A crane sets our outdoor switch cabinet in place, and this part is what the slings hold. Each cabinet has two, so we need 600 a year.

They sit on the outer face of the flat back wall, which is 2.5 mm steel. The shackle pins are 10 mm thick, 762 mm apart and 22 mm above the roof. The wall is free for 100 mm below the roof's edge. Above the roof you have 200 mm, and behind the wall 60 mm.

The cabinet may weigh 255 kg and hangs from a spreader beam, so each part carries 255 x 9.81 / 2 = 1,251 N. Take the centre of mass at mid-cabinet, 254 mm in front of the wall and 784 mm below the pins. The cabinet therefore hangs tilted, and the pull leans 18 degrees backward, out of the wall's plane. The part stays on the cabinet in the rain.

The leaning pull sets the thickness. Its sideways share is 1,251 x sin 18° = 387 N, and it acts 22 mm above the roof, where the wall stops supporting the tab. A tab 51 wide and 3 thick has a section modulus of 51 x 3² / 6 = 76.5 mm³, so it bends with 8,500 / 76.5 = 111 MPa. Direct tension adds 8. At 2 mm the sum would be about 262 MPa, which is above the yield point of S235.

A flat plate does the job, so it is laser-cut from mild steel, tumbled, welded to the wall and powder-coated with the cabinet against rain. It laps the wall by 50, which gives a seam of nearly that length on each side.

The hole is 11 for the 10 mm pin. Above it 18.5 mm of steel remain. The upper corners are rounded to 12, because they stick up where hands and slings pass. The lower ones have a radius of 3.

The part in build123d (millimetres):

```python
"""Lifting tab."""

from build123d import *

TAB_W = 51
TAB_RISE = 46
TAB_LAP = 50
TAB_R = 12
TAB_HOLE_D = 11
TAB_HOLE_UP = 22
TAB_T = 3


def outline(*points):
    """A polygon; a third number at a corner is its radius."""
    with BuildSketch() as shape:
        Polygon(*[p[:2] for p in points], align=None)
        for x, y, *radius in points:
            if radius:
                fillet(shape.vertices().sort_by_distance((x, y))[0], radius[0])
    return shape.sketch


with BuildPart() as tab:
    with BuildSketch():
        add(outline((-TAB_W / 2, -TAB_LAP, 3), (TAB_W / 2, -TAB_LAP, 3), (TAB_W / 2, TAB_RISE, TAB_R), (-TAB_W / 2, TAB_RISE, TAB_R)))
        with Locations((0, TAB_HOLE_UP)):
            Circle(TAB_HOLE_D / 2, mode=Mode.SUBTRACT)
    extrude(amount=TAB_T)

result = tab.part
```
